- **Job:** hold the clamp bolt that pulls a busbar tap-off box against its trunking. The bolt must turn here without moving lengthwise.
- **Cheek:** a 5 mm S355 plate, parallel to the bolt. The bolt's axis lies 10.5 mm from its outer face.
- **Bolt:** M10 x 70. Its hexagon head, 16 mm across flats, bears on the front. Two nuts of the same width, 5 mm thick and locked together, run behind with 0.3 mm of end play.
- **Crosshead on the thread:** its front face moves between 45.5 and 14 mm in front of the box's back. The nuts stay 0.3 mm clear of it, and at least 8 mm of thread must stay engaged.
- **Load:** 2.5 kN forward-to-back clamping pull at 5 N m; a smaller push the other way when the box is jacked off.
- **Room:** cable glands leave a lane 26 mm high, centred on the bolt.
- **Place:** outside the box, in a machine hall.
- **Need:** 2,000 a year.

The yoke is a thrust block on the side of a plate, so a piece of S355 square bar is enough: sawn 18 mm long, drilled in a jig, countersunk, welded to the cheek and zinc plated with it.

- **20 x 20 mm section:** the bolt head measures 18.5 mm across corners. With the bore 10.5 mm from the cheek, the whole head still seats on the block, and the block fits the 26 mm lane.
- **Plain 10.2 mm bore:** a thread here would make the bolt travel. The head takes the clamping pull on the front face, and the locked nuts push on the rear face when the box is jacked off. The fillet under an M10 head may reach 11.2 mm across, 1 mm more than the bore, so on a sharp edge the head could ride instead of seating flat. The bore's front edge is therefore countersunk to 11.5 mm across.
- **18 mm length:** with the crosshead fully back, 9.9 mm of thread stays engaged. Each millimetre added to the block would take one from that.
- **Strength:** the pull bends the block where it meets the cheek: 2,500 × 10.5 / (20 × 18² / 6) = 24 MPa, far below yield.

The part in build123d (millimetres):

```python
"""Clamp yoke.

x = 0 lies on the cheek's outer face, and the block stands out toward -x.
y runs back from the block's front face, which is 74.1 in front of the box's back.
z = 0 is the height of the bolt's axis.
"""

from build123d import *

PLATE = 5
CLAW_OUT = 15.5
YOKE = (20, 18, 20)
YOKE_BORE = 10.2
YOKE_SINK = 11.5  # clears the fillet under the bolt's head
FRONT = (0, -1, 0)
REAR = (0, 1, 0)
UP = (0, 0, 1)
RIGHT = (1, 0, 0)


def on(point, way=FRONT, turn=0):
    """A place at point whose z axis runs along way."""
    return Plane(point, x_dir=UP if way[0] else RIGHT, z_dir=way).location * Rot(Z=turn)


def holes(points, d, way=UP, reach=12):
    """Holes in the part being built, to both sides of each point."""
    with Locations([on(p, way) for p in points]):
        Cylinder(d / 2, 2 * reach, mode=Mode.SUBTRACT)


with BuildPart() as yoke:
    Box(*YOKE, align=(Align.MAX, Align.MIN, Align.CENTER))
    holes([(PLATE - CLAW_OUT, 0, 0)], YOKE_BORE, REAR, YOKE[1])
    chamfer(yoke.edges().filter_by(GeomType.CIRCLE).sort_by(Axis.Y)[0], (YOKE_SINK - YOKE_BORE) / 2)

result = yoke.part
```
